- Job: take 160 W from a processor's lid into five heat pipes, in a fan-cooled tower cooler.
- Datum: centre of the plane that holds the pipes' axes; x runs along the pipes.
- Pipes: 6 mm diameter, at y = 0, ±8.5 and ±17 mm. They are straight to x = ±19.5 mm, then bend upwards.
- Above the datum plane, a grooved block covers the pipes. It has bars hanging down from y = ±25.5 mm outwards. Between them it is 41 mm wide along x, centred on the datum, and the plate must be flush with it there, so that the soldering jig lines both up.
- Below: a lid 38 mm square, with thermal grease between. The contact face must be flat within 0.05 mm.
- A steel bracket surrounds the plate, with its underside 5.5 mm below the datum. The plate must reach the lid before the bracket does.
- Clamping force: 278 N. All joints to pipes and block must conduct heat.
- 50,000 a year.

Heat has to spread sideways to the outer pipes as well as pass straight through, so the plate is copper, nickel plated. It measures 41 x 45 mm and covers the whole lid.

Five half-round grooves of 6.2 mm diameter leave 0.1 mm round each pipe for solder. They leave 2.3 mm of copper between neighbours and 2.9 mm underneath. Through that floor the drop is about 160 × 0.0029 / (390 × 0.00144) = 0.8 K; aluminium would roughly double it.

At 6 mm thick, the plate stands 0.5 mm proud of the bracket, so only its face meets the lid. The 41 mm width ends just past the start of the pipes' bends.

It is sawn from flat bar. The grooves run straight through for a ball cutter, and the contact face is skimmed last to bring it flat.

The part in OpenSCAD (millimetres):

```openscad
// Contact plate.

$fn = 96;

WAIST_W = 41;
// contact plate, as wide as the block between its bars, so that the soldering jig lines both up
PLATE_W = WAIST_W;
PLATE_L = 45;
PLATE_T = 6;
PIPES = 5;
PIPE_HOLE = 6.2;
PIPE_PITCH = 8.5;

eps = 0.01;

module plate() {
    translate([-PLATE_W / 2, -PLATE_L / 2, -PLATE_T])
        cube([PLATE_W, PLATE_L, PLATE_T]);
}

module pipes() {
    for (i = [0 : PIPES - 1])
        translate([0, (i - (PIPES - 1) / 2) * PIPE_PITCH, 0])
            rotate([0, 90, 0])
                cylinder(d = PIPE_HOLE, h = PLATE_W + 2 * eps, center = true);
}

difference() {
    plate();
    pipes();
}
```
